A router's spindle, 100 mm in diameter and 8.8 kg, is gripped between a fixed half clamp and a removable front half, and this is the front half. From the spindle's axis at the clamp's mid-height, the fixed half is 140 mm wide and 70 mm high, ends 1 mm behind the axis, and has four M8 threads, 20 mm deep, at 120 mm across by 40 mm high. A cut of 280 N acts 185 mm below the datum in any direction, and the spindle must come out forwards without disturbing the fixed half. The hood's inside lies 72 mm in front of the axis and 100 mm to either side; 60 are made a year.

The cut levers the spindle with 280 x 0.185 = 52 N·m. Two rows of screws 40 mm apart take that at about 650 N a screw, well within M8. What matters more is an even grip round the motor's body, so the cap is a solid block with a bored seat.

It is milled from 6061-T6, 140 mm wide and 70 mm high to match the fixed half. Its front face is 60 mm from the axis, which leaves 10 mm of metal at the thinnest place in front of the bore and 12 mm to the hood.

The joint face stands 1 mm off the axis. With the fixed half's own 1 mm this keeps a 2 mm gap, so the screws squeeze the spindle and never just close the joint.

The screw heads sit in counterbores 29 mm deep. That leaves 30 mm to clamp, so M8 x 50 screws cross the gap and reach 18 mm into the threads.

The model, in build123d:

```python
"""Clamp cap, about the spindle's axis at mid-height. It is drawn turned half round: +y, here BACK, is towards the machine's front."""

from build123d import *

UP = (0, 0, 1)
BACK = (0, 1, 0)
BOTH = (1, -1)
CUT = Mode.SUBTRACT
CLEAR = {3: 3.4, 4: 4.5, 5: 5.5, 6: 6.6, 8: 9.0}
SINK = {3: 6.0, 4: 8.0, 5: 9.5, 6: 11.0, 8: 14.0}
SPINDLE = 100
CLAMP = (140, 60, 70)
CLAMP_GAP = 2
CLAMP_BOLTS = (120, 40)
CLAMP_GRIP = 30


def on(x, y, z, way=UP, across=None):
    """A place whose z points along way, and whose x along across."""
    return Location(Plane((x, y, z), x_dir=across, z_dir=way))


def grid(a, b):
    """The corners of a rectangle about the origin."""
    return [(i * a / 2, j * b / 2) for i in BOTH for j in BOTH]


def rod(d, z0, z1, where=(Location(),), mode=Mode.ADD):
    with Locations(*[place * Pos(0, 0, (z0 + z1) / 2) for place in where]):
        Cylinder(d / 2, abs(z1 - z0), mode=mode)


def holes(d, depth, where):
    rod(d, 0, -depth, where, CUT)


def counterbored(d, depth, sink, where):
    holes(CLEAR[d], depth, where)
    holes(SINK[d], sink, where)


def outline(plane, points, radius=0):
    with BuildSketch(plane) as sketch:
        Polygon(*points, align=None)
        if radius:
            fillet(sketch.vertices(), radius)
    return sketch.sketch


def plate(plane, points, t, radius=0, mode=Mode.ADD):
    extrude(outline(plane, points, radius), t, dir=plane.z_dir, mode=mode)


def span(xs, ys):
    """A rectangle's corners, anticlockwise."""
    return [(xs[0], ys[0]), (xs[1], ys[0]), (xs[1], ys[1]), (xs[0], ys[1])]


def clamp_half():
    """Half of the split clamp, about the spindle's axis."""
    w, depth, height = CLAMP
    plate(Plane.XY.offset(-height / 2), span((-w / 2, w / 2), (CLAMP_GAP / 2, depth)), height)
    rod(SPINDLE, -height / 2, height / 2, mode=CUT)


with BuildPart() as part:
    clamp_half()
    counterbored(8, CLAMP[1], CLAMP[1] - CLAMP_GAP / 2 - CLAMP_GRIP, [on(x, CLAMP[1], z, BACK) for x, z in grid(*CLAMP_BOLTS)])

result = part.part
```
